Each end of a pneumatic actuator's 100 mm bore needs a closure that lets in air, holds 1 MPa and stops the 99 mm piston 6 mm inside the joint face, taking up to 0.54 J. Measured from the bore's axis and the joint face, it is held by four M12 screws on an 85 mm square, tightened to 75 N m on 21.1 mm spring washers, seals with a 96 x 2 O-ring, and has a G3/8 port in one side, 12.5 mm out. The piston's screw heads stand 4 mm proud, out to 43.4 mm radius; there is room for 120 mm square and 40 mm depth, 6,000 are needed a year, and sections of 10 mm are too thick for the maker's pressure dies.

Air pushes with 7.85 kN, only 2 kN a screw. The tightening decides more: 75 N m gives about 31 kN, which presses the washer seat with 144 MPa. That calls for A356 in the T6 temper and lugs about 10 mm thick, so the cover is cast in a gravity die and then turned and drilled.

It is 112 mm square and 25 mm thick. The screws sit in open corner recesses, so their heads stay below the outer face. Pockets outside and a hollow inside keep most walls near 5 to 7.5 mm, with ribs and four round bosses between rim and middle.

The turned spigot, 99.9 mm across and 6 mm long, centres the cover, and its end is the stop. Its bore of about 90 mm clears the screw heads. The O-ring groove is 1.6 mm deep to the bore wall, a 20% squeeze. The port is tapped through one boss into the gallery beneath, with a 28 mm spot face for the fitting.

The part in build123d (millimetres):

```python
"""Cover."""

from math import cos, radians, sin, tan
from build123d import *

SIDE = 112
EDGE_RADIUS = 5
BORE = 100
BOLT_SQUARE = 85  # cover screws
TAP_DRILL = {2.5: 2.05, 4: 3.3, 10: 8.5, 12: 10.2}
DRILL_POINT = 118
BREAK = 0.5  # lead-in chamfers
THREAD_MOUTH = 0.3
COVER_THICK = 25
LUG_THICK = 10
RECESS_RADIUS = 15  # round each screw head
COVER_HOLE = 13
LUG_FACE_DIA, LUG_FACE = 23, LUG_THICK - 0.2  # spot faces under the spring washers, which press with 144 MPa at 75 N m
RIM = 6
RECESS_WALL = 5
HUB_DIA = 54
BOSS_RADIUS = 11
RIB_THICK, RIB_DROP = 4, 1.7
COVER_FLOOR = 7.5
COVER_WALL = 5  # over the hollows inside
GALLERY_REACH, GALLERY_WIDTH, GALLERY_HEIGHT = 42, 14, 18.5
OUTER_DRAFT, INNER_DRAFT = 1, 3
SLOPE = tan(radians(INNER_DRAFT))
RECESS_MOUTH = RECESS_RADIUS + (COVER_THICK - LUG_THICK) * SLOPE
CAST_EDGE, CAST_BLEND, CAST_ROOT = 0.8, 0.6, 1.5
COVER_STOCK = 1  # on the faces that are machined
SPIGOT_DIA, SPIGOT_BORE, SPIGOT_LENGTH = BORE - 0.1, 90, 6  # its end stops the piston
GASKET_GROOVE_DIA, GASKET_GROOVE_WIDTH, GASKET_LAND = 96.8, 2.7, 2
PORT_DIA = 16.662
PORT_CORE = 15
PORT_HEIGHT = COVER_THICK / 2
PORT_THREAD, PORT_DRILL = 12, 16
PORT_FACE_DIA, PORT_FACE = 28, SIDE / 2 - 1.5  # ISO 1179-1 spot face, open at both edges: takes a 22 collar, or a 22 hexagon on a 23.8 bonded seal, 2 thick, which lifts its corners over the body's edge
UP = (Align.CENTER, Align.CENTER, Align.MIN)
BOLTS = [(a * BOLT_SQUARE / 2, b * BOLT_SQUARE / 2) for a in (-1, 1) for b in (-1, 1)]


def point_length(dia, angle=DRILL_POINT):
    return dia / 2 / tan(radians(angle / 2))


def edges_at(part, z):
    return part.edges().filter_by(lambda e: abs(e.bounding_box().min.Z - z) < 1e-3 and abs(e.bounding_box().max.Z - z) < 1e-3)


def creases(part):
    """The edges at which two faces meet at an angle."""
    normals = {}
    for face in part.faces():
        for edge in face.edges():
            normals.setdefault(edge, []).append(face.normal_at(edge.position_at(0.5)))
    return ShapeList(edge for edge, (first, *others) in normals.items() if any(first.get_angle(n) > 5 for n in others))


def turned(profile):
    """The solid that the (radius, z) outline sweeps about z."""
    with BuildPart(mode=Mode.PRIVATE) as solid:
        with BuildSketch(Plane.XZ):
            Polygon(*profile, align=None)
        revolve(axis=Axis.Z)
    return solid.part


def tapped_hole(dia, thread, drilled, core=None):
    """A blind tapped hole below z = 0, with its countersink and the drill's point."""
    r, c = dia / 2, (core or TAP_DRILL[dia]) / 2
    return turned([(0, 0), (r + THREAD_MOUTH, 0), (r, -THREAD_MOUTH), (r, -thread), (c, -thread), (c, -drilled), (0, -drilled - point_length(2 * c))])


def corner_recesses(radius):
    """Four corner cut-outs, each round about its screw and open to both sides."""
    with BuildSketch(mode=Mode.PRIVATE) as recesses:
        with GridLocations(*[BOLT_SQUARE + 2 * (SIDE / 4 - radius)] * 2, 2, 2):
            RectangleRounded(SIDE / 2, SIDE / 2, radius)
    return recesses.sketch


def cover_hollow():
    """The air chamber, and the four galleries under the bosses."""
    with BuildPart(mode=Mode.PRIVATE) as hollow:
        with BuildSketch():
            Circle(HUB_DIA / 2 - COVER_WALL + COVER_THICK * SLOPE)
        extrude(amount=COVER_THICK - COVER_WALL, taper=INNER_DRAFT)
        fillet(edges_at(hollow, COVER_THICK - COVER_WALL), CAST_ROOT)
        for turn in (0, 90):
            with BuildPart() as gallery:
                with BuildSketch():
                    RectangleRounded(2 * GALLERY_REACH, GALLERY_WIDTH, 3 * CAST_ROOT, rotation=turn)
                extrude(amount=GALLERY_HEIGHT, taper=INNER_DRAFT)
                fillet(edges_at(gallery, GALLERY_HEIGHT), 2 * CAST_ROOT)
    return hollow.part


def cover_pockets():
    """The room inside the rim, less the middle disc, four round bosses in a cross and four diagonal ribs."""
    depth = COVER_THICK - COVER_FLOOR
    touch = (BOSS_RADIUS * cos(radians(INNER_DRAFT)), PORT_HEIGHT + BOSS_RADIUS * sin(radians(INNER_DRAFT)))
    foot, rib_height = touch[0] + touch[1] * SLOPE, COVER_THICK - RIB_DROP
    with BuildPart(mode=Mode.PRIVATE) as pockets:
        with BuildSketch(Plane.XY.offset(COVER_THICK)) as mouth:
            Rectangle(SIDE - 2 * RIM, SIDE - 2 * RIM)
            add(corner_recesses(RECESS_MOUTH + RECESS_WALL), mode=Mode.SUBTRACT)
            fillet(mouth.vertices().filter_by(lambda v: max(abs(v.X), abs(v.Y)) > SIDE / 2 - RIM - 0.1), 2 * CAST_ROOT)
        extrude(amount=-depth, taper=INNER_DRAFT)
        with Locations((0, 0, COVER_FLOOR)):
            Cone(HUB_DIA / 2 + depth * SLOPE, HUB_DIA / 2, depth, align=UP, rotation=(0, 0, 45), mode=Mode.SUBTRACT)
        for plane in (Plane.XZ, Plane.YZ):
            with BuildSketch(plane):
                with BuildLine():
                    ThreePointArc((-touch[0], touch[1]), (0, PORT_HEIGHT + BOSS_RADIUS), touch)
                    Polyline(touch, (foot, 0), (-foot, 0), (-touch[0], touch[1]))
                make_face()
            extrude(amount=SIDE / 2, both=True, mode=Mode.SUBTRACT)
        for turn in (45, 135):
            with BuildSketch(Plane.XZ.rotated((0, 0, turn))) as rib:
                Trapezoid(RIB_THICK + rib_height * SLOPE, rib_height, 90 - INNER_DRAFT, align=(Align.CENTER, Align.MIN))
                fillet(rib.vertices().group_by(Axis.Y)[-1], CAST_EDGE)
            extrude(amount=SIDE / 2, both=True, mode=Mode.SUBTRACT)
        fillet(creases(pockets.part).filter_by(lambda e: e.center().Z < COVER_THICK - 0.01), CAST_BLEND)
    return pockets.part


def cover_casting():
    """The cover as it leaves the die: joint face on z = 0, outer face up."""
    with BuildPart(mode=Mode.PRIVATE) as cover:
        with BuildSketch():
            RectangleRounded(SIDE, SIDE, EDGE_RADIUS)
        extrude(amount=COVER_THICK, taper=OUTER_DRAFT)
        with BuildPart(mode=Mode.SUBTRACT) as recesses:
            with BuildSketch(Plane.XY.offset(COVER_THICK)):
                add(corner_recesses(RECESS_MOUTH))
            extrude(amount=LUG_THICK - COVER_THICK, taper=INNER_DRAFT)
            fillet(edges_at(recesses, LUG_THICK), CAST_ROOT)
        outside = creases(cover.part).filter_by(lambda e: e.center().Z > LUG_THICK - 0.01)
        add(cover_pockets(), mode=Mode.SUBTRACT)
        fillet({*edges_at(cover, COVER_THICK), *(e for e in cover.edges() if any((e.center() - o.center()).length < 0.01 for o in outside))}, CAST_EDGE)
        # Washer seats, joint face and spigot, with their machining stock
        with Locations(Plane.XY.offset(LUG_THICK)), Locations(*BOLTS):
            Cone(LUG_FACE_DIA / 2 - 0.1, LUG_FACE_DIA / 2 - 0.1 - COVER_STOCK / 2, COVER_STOCK, align=UP)
        with BuildSketch():
            RectangleRounded(SIDE, SIDE, EDGE_RADIUS)
            Circle(BORE / 2, mode=Mode.SUBTRACT)
        extrude(amount=-COVER_STOCK)
        tip = SPIGOT_LENGTH + COVER_STOCK
        add(turned([(SPIGOT_BORE / 2, 0), (SPIGOT_BORE / 2 + tip * SLOPE, -tip), (BORE / 2 + COVER_STOCK, -tip), (BORE / 2 + COVER_STOCK + tip * SLOPE, 0)]))
        roots = edges_at(cover, 0) + edges_at(cover, -COVER_STOCK)
        fillet(roots.filter_by(GeomType.CIRCLE).filter_by(lambda e: e.is_closed), CAST_ROOT)
        add(cover_hollow(), mode=Mode.SUBTRACT)
    return cover.part


r, groove, end = SPIGOT_DIA / 2, GASKET_GROOVE_DIA / 2, -SPIGOT_LENGTH
with BuildPart() as cover:
    add(cover_casting())
    # Joint face, spigot, gasket groove and stop face
    add(turned([(SIDE, 0), (r, 0), (r, -GASKET_LAND), (groove, -GASKET_LAND), (groove, -GASKET_LAND - GASKET_GROOVE_WIDTH),
                (r, -GASKET_LAND - GASKET_GROOVE_WIDTH), (r, end + BREAK), (r - BREAK, end), (0, end), (0, 2 * end), (SIDE, 2 * end)]),
        mode=Mode.SUBTRACT)
    with Locations(Plane.XY.offset(COVER_THICK)), Locations(*BOLTS):
        CounterBoreHole(COVER_HOLE / 2, LUG_FACE_DIA / 2, COVER_THICK - LUG_FACE)
    with Locations(Plane((0, PORT_FACE, PORT_HEIGHT), z_dir=(0, 1, 0))):
        Cylinder(PORT_FACE_DIA / 2, RIM, align=UP, mode=Mode.SUBTRACT)
        add(tapped_hole(PORT_DIA, PORT_THREAD, PORT_DRILL, PORT_CORE), mode=Mode.SUBTRACT)

result = cover.part
```
